Riveted between a relay's armature and its live contact blades, this piece must keep 250 V away from the iron with about 4 mm of surface path, and must move an indicator flag; V-0, 500,000 a year. From the hinge line and the armature's underside, the armature is 2 mm thick and at most 22 mm wide, from 1.6 mm behind to 19.4 mm ahead, tapering from 8 mm on, with a central tail up to 5.8 mm wide behind; two 2 mm rivets stand at x ±4.5, 4.8 mm ahead, and a blade clamp, 25.6 x 8.6 mm, centred 4.5 mm ahead, rests 2.8 mm up. The blades are 5.2 mm wide at x ±9, 3.6 mm up, and end in solder tags 5 mm behind; the yoke below is 21 mm wide, its outer face on the hinge line, with a horn at each side that rises 1.3 mm through a notch in the armature. The flag has 1 mm cheeks centred at x ±12.8, with 1.5 mm slots to be driven 16.7 mm ahead and 2.4 mm up. In a knock, two ribs of the cover must keep the armature on its hinge; they lie from x ±13.2 outward, 4.1 mm up, and end 1.2 mm ahead.

The space between armature and clamp is 0.8 mm, so the body is an apron of that thickness. PBT-GF30 V0 insulates and stays stiff at this wall.

A flat apron alone would leave the armature's edges a short step from the blades. An unbroken skirt therefore runs down round the rear corners and sides to 0.2 mm below the armature. The way from the apron's top is then 3 mm down, 0.8 mm under and 0.2 mm up, or 4 mm. The skirt stops 12.5 mm ahead of the hinge, where the armature has tapered and the apron overhangs it by more than 4 mm. It stands clear of the yoke by 0.7 mm at each side.

Two ribs, 2 mm high, run between the blades. Small spurs stand beside the clamp's ends with 0.1 mm of play. The rear two reach under the cover's ribs, 0.5 mm below them, so that a knock cannot lift the armature off its hinge.

Round ears of 1.4 mm diameter reach 14.2 mm from the centre, through the flag's cheeks. The mould parts through their middle, so they need no slide.

The part in build123d (millimetres):

```python
"""Carrier."""

from build123d import *

PLAY = 0.1  # of what fits into a moulding
SIDES = (1, -1)
RIB = 1
ARMATURE_BACK = -1.6
ARMATURE_T = 2
APRON_T = 0.8
BLADE_Z = 3.6
APRON_Z = ARMATURE_T + APRON_T
CARRIER_X, APRON_BACK, APRON_FRONT, SKIRT, SKIRT_H = 12, -2.5, 19.2, 0.8, 2.2
CLAMP_W, CLAMP_L, CLAMP_Y = 25.6, 8.6, 4.5
BLADE_ROOT = CLAMP_Y + CLAMP_L / 2
RIVET_X = 4.5
RIVET_Y = 4.8
RIVET_HOLE = 2.1
RIVETS = [(s * RIVET_X, RIVET_Y) for s in SIDES]
EAR_Y = 16.7
EAR_D = 1.4
EAR_X = 14.2
EAR_Z = ARMATURE_T + APRON_T / 2


def symmetric(half):
    """Points on the +x side, followed by their mirror images."""
    return half + [(-x, *rest) for x, *rest in reversed(half)]


def outline(corners, plane=Plane.XY):
    """A face from corners (x, y) or (x, y, radius)."""
    with BuildSketch() as face:
        Polygon(*[c[:2] for c in corners], align=None)
        for x, y, radius in [c for c in corners if len(c) == 3]:
            fillet(face.vertices().sort_by_distance((x, y, 0))[0], radius)
    return plane * face.sketch


x, inner, bed = CARRIER_X, CARRIER_X - SKIRT, CLAMP_W / 2 + PLAY
with BuildPart() as carrier:
    with BuildSketch(Plane.XY.offset(ARMATURE_T)):
        add(outline(symmetric([(3, ARMATURE_BACK), (3, APRON_BACK), (x, APRON_BACK), (x, APRON_FRONT, 0.5)])))
        with Locations((0, CLAMP_Y)):
            Rectangle(2 * bed + SKIRT, CLAMP_L)
        with Locations(RIVETS):
            Circle(RIVET_HOLE / 2, mode=Mode.SUBTRACT)
    extrude(amount=APRON_T)
    for s in SIDES:  # spurs at the clamp's corners
        y = CLAMP_Y + s * CLAMP_L / 2
        extrude(outline([(bed, y), (EAR_X, y), (EAR_X, y - s * 0.8), (bed, y - s * 2)], Plane.XY.offset(ARMATURE_T)), BLADE_Z - ARMATURE_T, (0, 0, 1))
    # an unbroken skirt parts armature and horn from blade and solder tag
    extrude(outline([(4.5, APRON_BACK), (x, APRON_BACK), (x, 12.5), (inner, 12.5), (inner, APRON_BACK + SKIRT), (4.5, APRON_BACK + SKIRT)],
                    Plane.XY.offset(ARMATURE_T)), -SKIRT_H)
    with Locations((RIVET_X, BLADE_ROOT + PLAY, APRON_Z)):  # rib between the poles
        Box(RIB, APRON_FRONT - BLADE_ROOT - PLAY, 2, align=(Align.CENTER, Align.MIN, Align.MIN))
    with Locations((EAR_X - 2.2, EAR_Y, EAR_Z)):  # ear that drives the flag
        Cylinder(EAR_D / 2, 4.4, rotation=(0, 90, 0))
    mirror(about=Plane.YZ)

result = carrier.part
```
